A wooden automaton has three thin uprights standing in its floor, and their feet must not lean toward the open front. Design the piece that braces them from the front rail.

Measure x from midway between the end walls and y back from the front rail's inner face. The rail is 3 mm thick, with three slots for tabs 7 × 3 mm at x -77, 0 and 77. The end walls' inner faces are at x ±92.

Two uprights, 5 mm wide, have their front faces at y 17.2, at x -54 and 0. The third stands edge-on: 3 mm thick, x 58.9 to 61.9, and y 10 to 16. It needs holding sideways too.

The drive loads the first two in their own plane, so the brace sees only stray pushes. It goes in from behind the rail, by hand and without glue. Indoor use; 5,000 a year.

All three uprights can be reached at one level, so a single flat piece does the job: 3 mm plywood, laser-cut. Its backbone is a strip 184 mm long and 3 mm deep, which just fills the space between the end walls. Three 7 mm tabs hold it in the rail.

From the strip, 12 mm necks run back to three round-ended pads, 24 mm wide and 11 mm deep. The pads end at y 17.2, so two of them touch the flat front faces of their uprights. At 24 mm they are much wider than the 5 mm uprights, and a small error in x does no harm.

The third pad has a slot 3 mm wide and 7.2 mm deep, open to the back. The edge-on upright slides into it, meets its floor at y 10 and is held on both sides.

The model, in CadQuery:

```python
"""Ledge. Stiffens the bottom rail; its three pads brace the feet of the uprights.

The origin lies 32 mm behind the rail's inner face, so y here is the brief's y less 32.
"""

from math import sqrt
import cadquery as cq

PLY = 3
FLOAT = 0.2  # end float on each side of a moving piece
GAP = 0.5  # room beside a piece that must not rub
DEPTH = 70
SIDE_Y = DEPTH / 2
INSIDE_X, INSIDE_Y = 92, SIDE_Y - PLY
FRAME_Y = SIDE_Y - PLY / 2
LEDGE_TAB_X, LEDGE_TAB_W, LEDGE_W = (-77, 0, 77), 7, 3
PAD_W, PAD_D, PAD_NECK = 24, 11, 12
MODULE = 2
TRANSFER_TEETH = 12
CAM_TEETH = 27
AXLE_Z = 59
CAM_Z = 48
CAM_X = (-MODULE * CAM_TEETH, 0)
TRANSFER_X = sqrt((MODULE * (CAM_TEETH + TRANSFER_TEETH) / 2) ** 2 - (AXLE_Z - CAM_Z) ** 2)
CAM_Y = -18
PORTAL_Y = CAM_Y + PLY + FLOAT
TRANSFER_PITCH_X = TRANSFER_X + MODULE * TRANSFER_TEETH / 2
PEG_WHEEL_X = TRANSFER_PITCH_X + MODULE + 2 * GAP
POST_X = PEG_WHEEL_X + 2 * PLY + GAP
POST_LEGS_Y, RUNG_W = (-19, 4), 6

pad_xs = (*CAM_X, POST_X + PLY / 2)
notch_bottom = POST_LEGS_Y[0] - RUNG_W / 2

ledge = (
    cq.Workplane("XY")
    .pushPoints([(0, LEDGE_W / 2 - INSIDE_Y)])
    .rect(2 * INSIDE_X, LEDGE_W)
    .extrude(PLY)
    .pushPoints([(x, -FRAME_Y) for x in LEDGE_TAB_X])
    .rect(LEDGE_TAB_W, PLY)
    .extrude(PLY)
    .pushPoints([(x, (PORTAL_Y - INSIDE_Y) / 2) for x in pad_xs])
    .rect(PAD_NECK, PORTAL_Y + INSIDE_Y)
    .extrude(PLY)
    .pushPoints([(x, PORTAL_Y - PAD_D / 2) for x in pad_xs])
    .slot2D(PAD_W, PAD_D)
    .extrude(PLY)
    .pushPoints([(POST_X + PLY / 2, (notch_bottom + PORTAL_Y) / 2)])
    .rect(PLY, PORTAL_Y - notch_bottom)
    .cutBlind(PLY)
)

result = ledge
```
